On the rim of a robot tool changer's upper plate, 100 mm across, a housing has to carry fifteen spring probes and a 15-way D-sub, insulated from each other at 24 V; 300 a year. Heights count up from its lower face. The probes' sleeves, 2 mm thick with 2.1 mm barbs and 5.5 mm long, point down in three columns of five, 3.5 by 4.5 mm apart, centred 58 mm from the plate's axis, and meet contacts that rise 1.4 mm above the lower face. The D-sub looks outward; its body is 19.3 x 10.7 mm, its two screws are 25 mm apart with nuts behind, and it adds 6.8 mm to a reach limited to 85 mm from the axis. The plate has two M3 threads for 25 mm screws, 47 mm apart at 12 mm height, and a niche for wire slack, 22 x 12 mm, centred at 16.6 mm.

Acetal insulates, cuts cleanly and grips barbed sleeves, and 300 a year can be milled from plate in four set-ups. The block is 58 mm wide and 26 mm high. Its back is hollowed to the plate's 50 mm radius, and its front stands 68.5 mm from the axis, so the connector ends at 75.3 mm.

A room 34 mm wide is milled from the back, from 6.5 to 24 mm high. The plate's rim closes it, so it needs no lid, and it opens straight onto the niche. Its width lets a nut driver reach the D-sub's nuts. The 5.5 mm front wall has a 19.8 x 11.2 mm window through which the wired connector is pushed home.

Underneath, a well 2.8 mm deep surrounds the probes and takes in the opposing contacts. That leaves 6.5 − 2.8 = 3.7 mm of plastic for the sleeves' barbs. Counterbores bring the M3 heads in to 62.5 mm from the axis.

The model, in FreeCAD:

```python
"""Master housing."""

import math

import FreeCAD as App
import Part
from FreeCAD import Vector

PLATE_D = 100
M3_CLEAR = 3.4
BLOCK_W, BLOCK_FACE_X, BLOCK_FACE_W, BLOCK_BEVEL_X = 58, 68.5, 36, 60
MASTER_BLOCK_H = 26
MASTER_DSUB_Z = 17.5
BLOCK_SCREW_Y, BLOCK_SCREW_Z, BLOCK_SCREW_X, BLOCK_CBORE_D = 23.5, 12, 62.5, 7.5
ROOM_W = 34
ROOM_X = 63
ROOM_CORNER = 3.5
MASTER_ROOM_Z = (6.5, 24)
WINDOW_W, WINDOW_H, WINDOW_CORNER = 19.8, 11.2, 2.2
CONTACT_X, CONTACT_PITCH, CONTACT_GRID = 58, (3.5, 4.5), (3, 5)
CONTACT_D = 2
WELL_SIZE, WELL_H, WELL_CORNER = (11.5, 23), 2.8, 2.2
DSUB_SCREWS = 25
JACK_HOLE_D = 3.2

X_DIR, Z_DIR = Vector(1, 0, 0), Vector(0, 0, 1)


def rounded_box(size, corner, radius, axis):
    """A box from its low corner, with the edges along the axis rounded."""
    box = Part.makeBox(*size, corner)
    edges = [e for e in box.Edges if abs(e.tangentAt(e.FirstParameter).dot(axis)) > 0.99]
    return box.makeFillet(radius, edges)


def block_outline():
    rim_x = math.sqrt((PLATE_D / 2) ** 2 - (BLOCK_W / 2) ** 2)
    side = [(rim_x, BLOCK_W / 2), (BLOCK_BEVEL_X, BLOCK_W / 2), (BLOCK_FACE_X, BLOCK_FACE_W / 2)]
    points = [Vector(x, -y, 0) for x, y in side] + [Vector(x, y, 0) for x, y in side[::-1]]
    rim = Part.Arc(points[-1], Vector(PLATE_D / 2, 0, 0), points[0]).toShape()
    return Part.Face(Part.Wire(Part.makePolygon(points).Edges + [rim]))


CONTACTS = [(CONTACT_X + (i - (CONTACT_GRID[0] - 1) / 2) * CONTACT_PITCH[0], (j - (CONTACT_GRID[1] - 1) / 2) * CONTACT_PITCH[1])
            for i in range(CONTACT_GRID[0]) for j in range(CONTACT_GRID[1])]


def signal_housing(height, room_z, dsub_z):
    """A block on a plate's rim; a negative height hangs under the mating face."""
    way = 1 if height > 0 else -1
    block = block_outline().extrude(Vector(0, 0, height))

    # room for the wires, closed by the plate's rim
    block = block.cut(rounded_box((ROOM_X, ROOM_W, room_z[1] - room_z[0]),
                                  Vector(0, -ROOM_W / 2, room_z[0]), ROOM_CORNER, X_DIR))

    wall = BLOCK_FACE_X - ROOM_X
    block = block.cut(rounded_box((wall, WINDOW_W, WINDOW_H),
                                  Vector(ROOM_X, -WINDOW_W / 2, dsub_z - WINDOW_H / 2), WINDOW_CORNER, X_DIR))
    for y in (-DSUB_SCREWS / 2, DSUB_SCREWS / 2):
        block = block.cut(Part.makeCylinder(JACK_HOLE_D / 2, wall, Vector(ROOM_X, y, dsub_z), X_DIR))

    for y in (-BLOCK_SCREW_Y, BLOCK_SCREW_Y):
        z = way * BLOCK_SCREW_Z
        block = block.cut(Part.makeCylinder(M3_CLEAR / 2, BLOCK_FACE_X, Vector(0, y, z), X_DIR))
        block = block.cut(Part.makeCylinder(BLOCK_CBORE_D / 2, BLOCK_FACE_X - BLOCK_SCREW_X,
                                            Vector(BLOCK_SCREW_X, y, z), X_DIR))

    for x, y in CONTACTS:
        block = block.cut(Part.makeCylinder(CONTACT_D / 2, abs(height), Vector(x, y, -abs(height) / 2)))
    return block


block = signal_housing(MASTER_BLOCK_H, MASTER_ROOM_Z, MASTER_DSUB_Z)
# well that shelters the probes
well = rounded_box((*WELL_SIZE, WELL_H), Vector(CONTACT_X - WELL_SIZE[0] / 2, -WELL_SIZE[1] / 2, 0),
                   WELL_CORNER, Z_DIR)
housing = block.cut(well)

result = housing
Part.show(result)
```
